Eight of these clamp a motor housing between two plates, so 300 cold heads a year need 2,400. Measure inwards from the outer plate's face. That plate is 25 mm thick with 5.5 mm holes, the housing tube is 98 mm long, and the inner plate, of aluminium, is tapped M5 right through its 12 mm. A solid block closes the holes behind it, at 135 mm. A spring washer 1.6 mm thick goes under each head. The holes' centres lie 5 mm from the outer plate's edge, so the head has little room. Helium at up to 19 bar pushes the plates apart with 1.8 kN per bolt.

The grip is 124.6 mm with the washer, longer than stock M5 screws reach, so we make this one. At 2,400 a year, heading a cold-drawn 304 rod and rolling the thread wastes little metal and keeps the strength of class A2-70. 1.8 kN on the thread's 14.2 mm² is 126 MPa, against a yield of 450.

The length under the head is 135 mm. That puts 10.4 mm of thread in the aluminium, two diameters, and stops 1.6 mm short of the block, so the bolt cannot bottom before it clamps. The thread is 14 mm long, which leaves 3.6 mm spare outside the plate.

The head is 8.5 mm across and 5 mm high and stays inside the plate's edge. A hexagon socket for a 4 mm key is broached 2.5 mm deep, since a spanner would need more room around it.

The part in build123d (millimetres):

```python
"""Tie bolt. z = 0 is the underside of the head, 1.6 mm outside the outer plate's face; z points outwards, so the shank runs to -z."""

from build123d import *

HEAD = {3: (5.5, 2.5), 4: (7, 3), 5: (8.5, 4), 8: (13, 6), 12: (18, 10)}  # ISO 4762: head, key
tie_d = 5
tie_l = 135
tie_socket = 2.5
DOWN = (Align.CENTER, Align.CENTER, Align.MAX)
CUT = Mode.SUBTRACT


def step(d, z0, z1, mode=Mode.ADD):
    with Locations((0, 0, (z0 + z1) / 2)):
        Cylinder(d / 2, abs(z1 - z0), mode=mode)


def rim(d, z):
    return [e for e in edges().filter_by(GeomType.CIRCLE) if abs(e.radius - d / 2) < 1e-4 and abs(e.arc_center.Z - z) < 1e-4]


def top(z):
    return Locations((0, 0, z))


def hexagon(af, z0, z1, mode=Mode.ADD):
    with BuildSketch(Plane.XY.offset(z0)) as section:
        RegularPolygon(af / 2, 6, major_radius=False)
    extrude(section.sketch, z1 - z0, mode=mode)


head, key = HEAD[tie_d]
with BuildPart() as p:
    step(tie_d, -tie_l, 0)
    step(head, 0, tie_d)
    chamfer(rim(head, tie_d) + rim(tie_d, -tie_l), 0.3)
    hexagon(key, tie_d - tie_socket, tie_d, CUT)
    with top(tie_d - tie_socket):
        Cone(0, key / 2 - 0.05, 0.3 * key, align=DOWN, mode=CUT)
    with top(tie_d):
        Cone(0, 0.6 * key, 0.6 * key, align=DOWN, mode=CUT)

result = p.part
```
